- Stiffening rail along the top panel of an indoor switch box. The panel is 2 mm steel, 1,067 mm long and 320 mm deep.
- Zero is the left front corner of the panel's upper face; x right, y back, z up.
- The panel has four pilot holes for 5.5 mm tapping screws, at x 133, 400, 667 and 934, all at y 252. They are driven from above.
- Two M10 lifting eyebolts stand at x 14 and 1,053, y 188. A radius of 35 mm round each stays free for the hoist's tackle.
- The rail is not a lifting point and carries no hoist load.
- Room: the panel's full length, y 209 to 290, up to 40 mm high.
- Fitters' hands touch its edges.
- 1,500 a year.

A flat 2 mm panel more than a metre long bends easily, so the rail puts a 30 mm high web on edge along it. It is a Z of 2 mm DC01 steel, laser-cut, bent and powder coated. At 1,500 a year, that needs no tool of its own.

The foot runs 32 mm back from the web and the lip 22 mm forward. With the two turned opposite ways, nothing overhangs the screws, and a driver reaches them straight from above. The holes are 6 mm for the 5.5 mm screws.

A full-length lip would pass 22 mm from the eyebolts' axes, inside the 35 mm that the tackle needs. I cut it away at both ends, over 36 mm at the web and 46 mm at its front edge. That leaves 39 mm free.

The cut edges are broken by 0.3 mm with a brush, for the fitters' hands.

The model, in CadQuery:

```python
"""Top rail. x and y are the brief's; z counts from the bottom of the box, so the panel's upper face is at z = HEIGHT."""

import cadquery as cq

LENGTH = 1067
HEIGHT = 533
WALL = 2
RAIL_Y, RAIL_HIGH, RAIL_LIP, RAIL_END = 232, 30, 22, 36
CLEAR = 6

RAIL_SCREWS = [(LENGTH * i / 8, RAIL_Y + 20) for i in (1, 3, 5, 7)]

top, front = HEIGHT + RAIL_HIGH - WALL, RAIL_Y - RAIL_LIP

# Bent sheet: inner bend radius WALL, outer 2 * WALL
rail = (
    cq.Workplane("YZ")
    .moveTo(front, top)
    .lineTo(RAIL_Y - WALL, top)
    .tangentArcPoint((WALL, -WALL))
    .lineTo(RAIL_Y, HEIGHT + 2 * WALL)
    .tangentArcPoint((2 * WALL, -2 * WALL))
    .lineTo(RAIL_Y + 32, HEIGHT)
    .lineTo(RAIL_Y + 32, HEIGHT + WALL)
    .lineTo(RAIL_Y + 2 * WALL, HEIGHT + WALL)
    .tangentArcPoint((-WALL, WALL))
    .lineTo(RAIL_Y + WALL, top - WALL)
    .tangentArcPoint((-2 * WALL, 2 * WALL))
    .lineTo(front, top + WALL)
    .close()
    .extrude(LENGTH)
)

# The lip is cut away at both ends
end = (
    cq.Workplane("XY", origin=(0, 0, top))
    .polyline([(0, front), (RAIL_END + 10, front), (RAIL_END, RAIL_Y - 3), (0, RAIL_Y - 3)])
    .close()
    .extrude(WALL)
)
rail = rail.cut(end).cut(end.mirror("YZ", (LENGTH / 2, 0, 0)))

screws = (
    cq.Workplane("XY", origin=(0, 0, HEIGHT + WALL))
    .pushPoints(RAIL_SCREWS)
    .circle(CLEAR / 2)
    .extrude(-16)
)

result = rail.cut(screws)
```
